A radio box has to stand on top of a tubular mast on a tunnel machine. This part joins the two.

- The mast is a steel tube of 60.3 mm outside and 54.3 mm inside diameter, cut square. Its centre is the datum.
- The box is 370 × 260 mm and weighs 9 kg. Its underside has four M8 threads, 14 mm deep, at x = ±70 and y = ±60 mm.
- An 8 mm cable comes up inside the tube into the box.
- The team must be able to take the radio off with a spanner.
- Allow three times the box's weight for jolts. Salt-wet air.
- Three needed a year.

A flat plate welded across the tube's end is enough. I cut it from 6.35 mm mild steel, 180 × 160 mm, which leaves 20 mm from each bolt centre to the edge. Bare, it would rust in the salt-wet air, so plate and mast need 0.3 mm of paint, in three coats, after welding.

Four 9 mm holes take M8 bolts from below. They sit 92 mm from the centre, 62 mm clear of the tube's wall, so a spanner swings freely. A 16 mm bolt then enters the box by just under 10 mm, short of the thread's end.

Jolts give 9 kg × 9.81 × 3 = 265 N. If one bolt took all of it, the plate would bend with 265 × 62 = 16,400 N mm. Over a 60 mm wide strip that is 41 MPa. A 30 mm centre hole passes the cable and still leaves a full ring of plate over the tube for the weld.

CAD program (CadQuery, mm):

```python
"""Mast head."""

import cadquery as cq

T6 = 6.35
CLEAR = {3: 3.4, 6: 6.6, 8: 9, 10: 11, 12: 13.5, 16: 17.5, 20: 22}  # clearance holes
BOTH = (1, -1)


def corners(a, b):
    return [(i * a, j * b) for i in BOTH for j in BOTH]


RADIO_SCREWS = corners(70, 60)

result = (
    cq.Workplane("XY")
    .box(180, 160, T6, centered=(True, True, False))
    .edges("|Z")
    .fillet(20)
    .faces(">Z")
    .workplane(origin=(0, 0, T6))
    .pushPoints(RADIO_SCREWS)
    .hole(CLEAR[8])
    .faces(">Z")
    .workplane(origin=(0, 0, T6))
    .hole(30)
)
```
